The spindle carries a piston's push down to a valve disc and slides 8 mm. Heights are from its lower end.

That end stands on the floor of an 8.2 mm bore in the disc. A 3 mm cross pin at 5 mm must have about 0.3 mm of play each way. A PTFE wiper, V-rings for an 8 mm rod and an 8 mm bronze bush rub on the length from 17 to 107 mm. The rings are pushed on from the top.

At 137 mm a washer with a 5.1 mm bore rests on the spindle and delivers the push, up to 1,330 N. Above it an O-ring for a 5 mm rod seals at 143 to 145 mm. An M5 lock nut sits from 148 to 153.1 mm, and then a cap tapped M5, 11 mm deep. The spindle must be held from turning while the nut is tightened.

Hot water, steam or oil at 160 °C reaches the lower part. 5,000 a year.

Seals run on most of this part, so it is turned from 316 bar and the rod is centreless ground to 7.95 mm, a sliding fit in the bush.

At 137 mm the rod steps down to 5 mm. The shoulder, less its chamfer, has 17.5 mm² under the washer, so 1,330 N gives 76 MPa. The cross hole is 3.6 mm for the 3 mm pin, and the 22 mm² beside it carries 60 MPa. As a column 137 mm long, the rod has an Euler load of about 20 kN, far above the push.

The rod's top end has a slim cone, 0.5 mm deep over 2 mm, that opens the V-rings without cutting their lips.

The M5 thread starts at 146.4 mm, above the O-ring, which therefore seals on plain stem. The tip ends at 163 mm, 1.1 mm short of the cap's tapped depth. Two flats 3.5 mm apart on its last 5 mm take a spanner against the nut.

CAD program (OpenSCAD, mm):

```openscad
// Spindle.

$fn = 96;

EDGE = 0.5;
STROKE = 8;
DECK_Z = 15.5;
SEAT_H = 5;
DISC_H = 15.5;
SOCKET_DEEP = 10;
PIN_D = 3;
PIN_PLAY = 0.6;
PIN_UP = 5;
DISC_Z = DECK_Z + SEAT_H + STROKE;
SPINDLE_Z = DISC_Z + DISC_H - SOCKET_DEEP;
ROD_D = 8;
ROD_PLAY = 0.05;
PISTON_Z = 145.5;
PISTON_H = 34.5;
CROWN_T = 4.5;
STEM_D = 5;
TIP_Z = 197;
FLATS_AF = 3.5;
FLATS_L = 5;
SUPPORT_T = 4.5;
CROWN_Z = PISTON_Z + PISTON_H - CROWN_T;

ROD_R = (ROD_D - ROD_PLAY) / 2;
ROD_L = CROWN_Z - SUPPORT_T - SPINDLE_Z;
SPINDLE_L = TIP_Z - SPINDLE_Z;
SPINDLE_FOOT = [[ROD_R - 1.5, 0], [ROD_R, 1]];
SPINDLE_HEAD = [
    [ROD_R, ROD_L - 2],
    [ROD_R - EDGE, ROD_L],
    [STEM_D / 2, ROD_L],
    [STEM_D / 2, SPINDLE_L - 0.7],
    [STEM_D / 2 - 0.7, SPINDLE_L]
];

module spindle() {
    difference() {
        rotate_extrude()
            polygon(concat([[0, 0]], SPINDLE_FOOT, SPINDLE_HEAD, [[0, SPINDLE_L]]));

        translate([0, 0, PIN_UP])
            rotate([90, 0, 0])
                cylinder(d = PIN_D + PIN_PLAY, h = 2 * ROD_D, center = true);

        // a spanner holds these against the nut
        for (side = [-1, 1])
            translate([0, side * (FLATS_AF + STEM_D) / 2, SPINDLE_L])
                cube([STEM_D, STEM_D, 2 * FLATS_L], center = true);
    }
}

spindle();
```
